Guests see and touch this forearm and hand of a serving robot, while a steel core inside carries the tray. From the elbow's centre, the upper arm comes down from above, leaning 6° back; its 58 mm round end stops 46 mm up. The 20 mm core tube bends at the elbow and climbs to a steel bar 20 mm wide, which lies from 195 to 251 mm ahead with its top 154.7 mm up. A tray plate lies flat at 157.7 mm, and two M5 screws pass from it into the bar at 211 and 245 mm. A 28 mm touch foil must be stuck inside the back of the hand, 269 mm ahead, and be replaceable. A separate cap closes the elbow behind its centre. The surface is wiped daily. There are 400 to make each year, half for each side.

With the core taking the bending, the forearm is a hollow skin that must slide over a bent tube. Rotomoulding in PA6 gives it in one piece with no bonded seam along the arm, from a mould that 400 a year can pay for. The shape is symmetrical, so one mould serves both sides.

The wall is 3 mm, which exactly fills the space between bar and tray plate. The tray screws clamp it there through two 6.6 mm holes, and the palm is flat to seat the plate.

The elbow end is routed open at the elbow's centre, so the skin threads over the core before the cap closes it. A 58.7 mm socket, cut along the 6° lean, takes the upper arm with about 0.35 mm of adhesive all round.

A 32 mm hole in the palm lets the foil in. The tray plate hides it afterwards.

The model, in CadQuery:

```python
"""Forearm. The origin is the elbow's centre; Y points up and Z ahead, toward the fingers."""

import math
import cadquery as cq

TRAY_WALL = 3.3
ARM_WALL = 3
SOCKET_D = 58.7
UPPER_ARM = [(-217, -29, 29, -29, 29, 2), (-185, -29, 29, -29, 29, 2), (-120, -32, 33, -35, 35, 2.1), (-55, -33, 39, -42, 42, 2.3), (0, -33, 43, -46, 46, 2.5),
             (30, -33, 38, -44, 44, 2.5), (52, -31, 25, -35, 35, 2.3), (64, -25, 9, -21, 21, 2), (67, -18, -2, -10, 10, 2)]
FOREARM = [(s, -half, half, low, high, n) for s, half, low, high, n in [
    (-40, 9, 20, 38, 2), (-37, 20, 5, 49, 2), (-25, 33, -12, 60, 2.2), (0, 37, -20, 64, 2.3), (30, 37, -14, 72, 2.2), (70, 34, 12, 89, 2), (120, 30, 51, 115, 2),
    (170, 26, 89, 148, 2), (200, 28, 111, 166, 2.4), (235, 32, 119, 172, 3), (262, 31, 127, 172, 3), (284, 27, 135, 170, 2.6), (296, 17, 141, 164, 2.4)]]
SHOULDER_Z = 1134
ELBOW_Z = 872
ARM_LEAN = 6
TRAY_TOP = 1046
TRAY_WELL = 9
CORE_OVER = 28
PALM_S = 221
PLATE_T = 4
PALM_SCREWS = (10, -24)
FOIL_S = 269
PALM_HOLE = 32
PLATE_TOP = TRAY_TOP - TRAY_WELL - TRAY_WALL
PALM_H = PLATE_TOP - PLATE_T - ELBOW_Z
CLEAR = {3: 3.4, 4: 4.5, 5: 5.5, 6: 6.6, 8: 9}


def even(rows, count):
    """Rows at even steps, on smooth curves that pass through the given ones and never overshoot them."""
    steps = [math.hypot(b[0] - a[0], max(abs(v - u) for u, v in zip(a[1:5], b[1:5]))) for a, b in zip(rows, rows[1:])]
    rates = [[(v - u) / h for u, v in zip(a, b)] for a, b, h in zip(rows, rows[1:], steps)]
    slopes = [rates[0], *([2 * p * q / (p + q) if p * q > 0 else 0 for p, q in zip(a, b)] for a, b in zip(rates, rates[1:])), rates[-1]]
    out = []
    for i in range(count):
        s, k = i * sum(steps) / (count - 1), 0
        while k < len(steps) - 1 and s > steps[k]:
            s, k = s - steps[k], k + 1
        t, h = s / steps[k], steps[k]
        out.append([(1 + 2 * t) * (1 - t) ** 2 * a + t * (1 - t) ** 2 * h * p + t * t * (3 - 2 * t) * b + t * t * (t - 1) * h * q for a, b, p, q in zip(rows[k], rows[k + 1], slopes[k], slopes[k + 1])])
    return out


def sculpt(rows, inset=0.0, count=30, around=24):
    """A smooth solid along Z through the rows, inset square to its skin."""
    grid = []
    for z, x0, x1, y0, y1, n in even(rows, count):
        x, y = (x0 + x1) / 2, (y0 + y1) / 2
        ways = [(math.cos(a), math.sin(a)) for a in (2 * math.pi * k / around + math.pi for k in range(around))]
        ways = [(c / r, s / r) for c, s in ways for r in [(abs(c) ** n + abs(s) ** n) ** (1 / n)]]
        grid.append([cq.Vector(x + c * (x1 - x0) / 2, y + s * (y1 - y0) / 2, z) for c, s in ways])
    sections = []
    for i, ring in enumerate(grid):
        rise = [b - a for a, b in zip(grid[max(i - 1, 0)], grid[min(i + 1, count - 1)])]
        normals = [(ring[(k + 1) % around] - ring[k - 1]).cross(rise[k]).normalized() for k in range(around)]
        points = [p - n * inset for p, n in zip(ring, normals)]
        if i in (0, count - 1):
            level = sum(p.z for p in points) / around
            points = [cq.Vector(p.x, p.y, level) for p in points]
        edge = cq.Edge.makeSpline(points, periodic=True, parameters=list(range(around + 1)))
        sections.append(cq.Wire.assembleEdges([edge]))
    return cq.Workplane(obj=cq.Solid.makeLoft(sections))


def slab(x0, x1, y0, y1, z0, z1):
    return cq.Workplane("XY", origin=(x0, y0, z0)).box(x1 - x0, y1 - y0, z1 - z0, centered=False)


LEAN = math.radians(ARM_LEAN)
CORE_UP = (SHOULDER_Z - ELBOW_Z) / math.cos(LEAN) + CORE_OVER
SOCKET_FLOOR = CORE_UP - CORE_OVER + UPPER_ARM[0][0] - 0.55


def elbow_socket():
    """The room of the upper arm's end, in the forearm's frame."""
    return (
        cq.Workplane("ZX")
        .workplane(offset=SOCKET_FLOOR)
        .circle(SOCKET_D / 2)
        .extrude(60)
        .rotate((0, 0, 0), (1, 0, 0), -ARM_LEAN)
    )


skin = sculpt(FOREARM).intersect(slab(-60, 60, -40, PALM_H, 0, 320))
hollow = sculpt(FOREARM, ARM_WALL).intersect(slab(-60, 60, -40, PALM_H - ARM_WALL, -60, FOREARM[-1][0] - ARM_WALL))

palm = cq.Workplane("XZ", origin=(0, PALM_H, 0))
# the tray screws clamp the palm to its bar
screws = palm.pushPoints([(0, PALM_S - y) for y in PALM_SCREWS]).circle(CLEAR[6] / 2).extrude(2 * ARM_WALL, both=True)
palm_hole = palm.center(0, FOIL_S).circle(PALM_HOLE / 2).extrude(2 * ARM_WALL, both=True)

result = skin.cut(hollow).cut(elbow_socket()).cut(screws).cut(palm_hole)
```
